Beginners should see the batteries and circuit board of their indoor walking robot through this hood, and reach its plugs from both sides without removing it. From the middle of the deck's top face, x to the tail, the contents fill x −90 to 100 and rise to z 32.5. The deck is 58 mm wide and has M3 threads at x ±110.5, y 0, for screws with 7 mm washers.

The hood carries a toggle switch with a 6 mm threaded bush at x 8, y 0. It also carries two feeler switches on M2 screws at (−82.9, ±14.9) and (−91.3, ±19.4). Loads are a finger on the toggle and light knocks on the feelers. The whole robot may stand 160 mm high, of which the deck's top takes 74 mm. Ten hoods are needed a year.

Clear view and open sides suggest a single strip bent into a bridge. I use 2.5 mm acrylic: it laser-cuts with a clean edge and bends hot over a simple form, so ten a year need no mould.

The top's underside is 33.5 mm above the deck, 1 mm over the contents. The end walls stand 202 mm apart inside, which clears the rear contents by about 1 mm. All bends have a 3 mm inside radius. The feet turn outwards to x ±117 and rest on the deck. At x ±110.5 the screws' washers sit 0.5 mm clear of the bends.

Holes beside the bends are drilled after bending, because heat would pull them out of round. The hood is 58 mm wide, level with the deck's edges. The toggle gets a 6.4 mm hole and the feeler switches four of 2.4 mm.

The part in build123d (millimetres):

```python
"""Cover."""

from math import cos, hypot, radians, sin
from build123d import *

LEFT, RIGHT = -1, 1
DECK_TOP = 74
DECK_W = 58
RAIL_IN = DECK_W / 2
M3_CLEAR = 3.4
M2_CLEAR = 2.4
COVER_T, COVER_TOP, COVER_HALF, COVER_BEND_R = 2.5, 110, 103.5, 3
COVER_END, COVER_NOSE_R, COVER_TAIL_X, COVER_SCREW_X = 117, 10, 107, 110.5
SWITCH_T = 6.4
SWITCH_HOLES = 9.5
SWITCH_HOLE_Y = -1.85
SWITCH_X, SWITCH_Y, SWITCH_YAW = -88, 15.5, 28
TOGGLE_X = 8
TOGGLE_HOLE = 6.4


def switch_plane(side):
    """x toward the lever's tip, y toward the lever; the left switch lies the other way up."""
    way = (-cos(radians(SWITCH_YAW)), side * sin(radians(SWITCH_YAW)), 0)
    return Plane((SWITCH_X, side * SWITCH_Y, COVER_TOP + SWITCH_T / 2), x_dir=way, z_dir=(0, 0, side))


SWITCH_SCREWS = [switch_plane(side).from_local_coords((k * SWITCH_HOLES / 2, SWITCH_HOLE_Y, 0)) for side in (LEFT, RIGHT) for k in (-1, 1)]

high, inner = COVER_TOP - DECK_TOP, COVER_HALF - COVER_T
with BuildPart() as p:
    with BuildSketch(Plane.XZ) as s:
        half = [(inner, high - COVER_T), (inner, 0), (COVER_END + 1, 0), (COVER_END + 1, COVER_T), (COVER_HALF, COVER_T), (COVER_HALF, high)]
        Polygon(*half, *[(-x, z) for x, z in half[::-1]], align=None)
        for corners, radius in (((half[0], half[4]), COVER_BEND_R), ((half[1], half[5]), COVER_BEND_R + COVER_T)):
            fillet([v for v in s.vertices() if any(hypot(abs(v.X) - x, v.Y - z) < 0.01 for x, z in corners)], radius)
    extrude(amount=DECK_W / 2, both=True)
    with BuildSketch():
        with BuildLine():
            FilletPolyline((COVER_TAIL_X, RAIL_IN), (-COVER_END, RAIL_IN), (-COVER_END, -RAIL_IN), (COVER_TAIL_X, -RAIL_IN), radius=COVER_NOSE_R)
            ThreePointArc((COVER_TAIL_X, -RAIL_IN), (COVER_END, 0), (COVER_TAIL_X, RAIL_IN))
        make_face()
    extrude(amount=high, mode=Mode.INTERSECT)
    with BuildSketch():
        with Locations((-COVER_SCREW_X, 0), (COVER_SCREW_X, 0)):
            Circle(M3_CLEAR / 2)
        with Locations((TOGGLE_X, 0)):
            Circle(TOGGLE_HOLE / 2)
        with Locations(*[(v.X, v.Y) for v in SWITCH_SCREWS]):
            Circle(M2_CLEAR / 2)
    extrude(amount=high, mode=Mode.SUBTRACT)

result = p.part
```
